Seven pivots of a robot arm end in a 40 mm shaft on which the inner ring of a taper roller bearing must be kept from sliding off. The ring's end face reaches from 40 to 50 mm in diameter and lies level with the shimmed shaft end, which takes an M12 cap screw in its middle; that screw has a head 12 mm high and can pull with 35 kN. Over it all sits a cover, 58 mm wide inside, whose roof is 20 mm from the ring's face, grease fills the room, and 2,100 pieces a year are called for.

The screw's head is far smaller than the bearing's ring, so a plate has to spread its pull. It rests on the shimmed shaft end in the middle and overlaps the ring at its rim.

An outside of 49 mm covers nearly all of the ring's face without reaching the rollers' side. The rim overhangs the shaft by only 4.5 mm, and at 6 mm thick it stays flat. With the 12 mm head on top the stack is 18 mm high, which leaves 2 mm under the cover.

The plate is squeezed rather than bent, but S235 is too soft for that squeeze. Between the mouth of the chamfered hole, 15.1 mm wide, and the edge of the head's seat, at 17.2 mm, only 54 mm² carry the 35 kN: about 650 MPa, where S235 bears 490 at most before the head sinks in and the screw loses its pull. So the plate is of 42CrMo4, quenched and tempered, which bears about 850 MPa. It is turned from bar bought in that state, with a 13.5 mm hole and 0.8 mm chamfers. Turning keeps both faces parallel, and that matters because a skewed plate would tilt the bearing's ring. It is zinc-plated.

The part in build123d (millimetres):

```python
"""End plate, of 42CrMo4, quenched and tempered: S235 would give way under the screw's head."""

import math
from build123d import *

LEAD_IN = 0.8
SEAL_LAND = 50
END_PLATE_T = 6


def closed(bends):
    """A face from (start, middle or None, end) of each corner, with straight lines between them."""
    edges = []
    for (a, m, b), (c, _, _) in zip(bends, bends[1:] + bends[:1]):
        if m is not None:
            edges.append(Edge.make_three_point_arc(a, m, b))
        if (c - b).length > 1e-6:
            edges.append(Edge.make_line(b, c))
    face = Face(Wire(edges))
    return face if face.normal_at().Z > 0 else -face


def outline(*corners):
    """A polygon; a third number rounds that corner."""
    points, bends = [Vector(c[0], c[1]) for c in corners], []
    for k, (p, corner) in enumerate(zip(points, corners)):
        if len(corner) < 3 or not corner[2]:
            bends.append((p, None, p))
            continue
        u, v = (points[k - 1] - p).normalized(), (points[(k + 1) % len(points)] - p).normalized()
        half, r = math.acos(u.dot(v)) / 2, corner[2]
        bends.append((p + u * (r / math.tan(half)), p + (u + v).normalized() * (r / math.sin(half) - r), p + v * (r / math.tan(half))))
    return closed(bends)


def chamfered(corners, size=LEAD_IN):
    """A half section (r, z), anticlockwise, with its outer square corners broken."""
    points, out = [Vector(*c) for c in corners], []
    for k, p in enumerate(points):
        u, v = p - points[k - 1], points[(k + 1) % len(points)] - p
        if p.X > 0 and u.normalized().cross(v.normalized()).Z > 0.99 and min(u.length, v.length) > 2.2 * size:
            out += [p - u.normalized() * size, p + v.normalized() * size]
        else:
            out.append(p)
    return [(p.X, p.Y) for p in out]


def spin(corners, mode=Mode.ADD):
    """Revolves a half section (r, z) about the z axis."""
    revolve(Plane.XZ * outline(*corners), Axis.Z, mode=mode)


def sleeve(inner, outer, z0, z1):
    return [(inner, z0), (outer, z0), (outer, z1), (inner, z1)]


def pilot(hole):
    """Diameter and depth of the drill that makes a hole."""
    if hole.kind == "tap":
        return round(hole.d - hole.pitch + 0.01, 1), hole.depth + 2 * hole.pitch
    return (hole.d, hole.depth)


def drill(holes):
    tools = []
    for hole in holes:
        (d, depth), r = pilot(hole), hole.d / 2
        mouth = [(hole.sink / 2, 0.5), (hole.sink / 2, 0), (r, r - hole.sink / 2)] if hole.sink else [(r, 0.5)]
        steps = [(r, -hole.depth)] + ([(d / 2, -hole.depth), (d / 2, -depth)] if hole.kind == "tap" else [])
        tools.append(hole.plane * Solid.revolve(Plane.XZ * outline((0, 0.5), *mouth, *steps, (0, -depth - 0.3 * d)), 360, Axis.Z))
    add(tools, mode=Mode.SUBTRACT)


END_PLATE_SECTION = sleeve(6.75, SEAL_LAND / 2 - 0.5, 0, END_PLATE_T)
section = END_PLATE_SECTION
holes = ()

with BuildPart() as piece:
    spin(chamfered(section))
    if holes:
        drill(holes)

result = piece.part
```
